A tray hangs from a 15 mm thick arm along one edge only, by three screws in a single row. The feeder on it shakes, and the joint would work like a hinge. Add a brace on top of the tray.

Zero is the corner where the arm's inner face meets the tray's top.
- Arm: two M5 screws come through it, 16 and 50 mm up. It rises to 67 mm.
- Tray: two M5 screws come up through it, 30 and 80 mm out.
- The feeder's case begins 147 mm out. Its plugs lie 38 mm or more to one side.
- Load: feeder and screws, 32 N at 239 mm out, with the tray's own 12 N at 165 mm. That makes 9.6 N m at the corner.

Each machine takes two: 600 a year.

Without a brace, the row of tray screws has only 7.5 mm of arm to lever against, about 460 N a screw. A brace bolted 50 mm above the tray brings the pull at its upper screw to about 200 N, and stops the hinge.

The shape is a triangle, 144 mm long and 62 mm high, since the bending moment fades toward the feeder. It stops 3 mm short of the case. The tip keeps a 4 mm high end instead of a knife edge.

All four screws enter the edges, so the plate must be thick enough for M5 threads: 10 mm leaves 2.5 mm on each side. The threads are 12 mm deep.

It is milled from aluminium 6061-T6 plate, which makes the two bearing edges square to each other. White powder coating finishes it.

CAD program (CadQuery, mm):

```python
"""Gusset."""

import cadquery as cq

THREAD_PITCHES = {2.5: 0.45, 3: 0.5, 4: 0.7, 5: 0.8, 6: 1, 8: 1.25}
GUSSET_T = 10
GUSSET_L = 144
GUSSET_H = 62
GUSSET_TIP = 4
GUSSET_SCREW_ZS = (16, 50)
GUSSET_SCREW_XS = (30, 80)


def tapped(plane, points, m, depth):
    pitch = THREAD_PITCHES[m]
    thread = cq.Workplane(plane).pushPoints(points).circle(m / 2).extrude(depth)
    drill = cq.Workplane(plane).pushPoints(points).circle((m - pitch) / 2).extrude(depth + 2 * pitch)
    return thread.union(drill)


gusset = (
    cq.Workplane("XZ")
    .polyline([(0, 0), (GUSSET_L, 0), (GUSSET_L, GUSSET_TIP), (16, GUSSET_H), (0, GUSSET_H)])
    .close()
    .extrude(GUSSET_T / 2, both=True)
    .cut(tapped("YZ", [(0, z) for z in GUSSET_SCREW_ZS], 5, 12))
    .cut(tapped("XY", [(x, 0) for x in GUSSET_SCREW_XS], 5, 12))
)

result = gusset
```
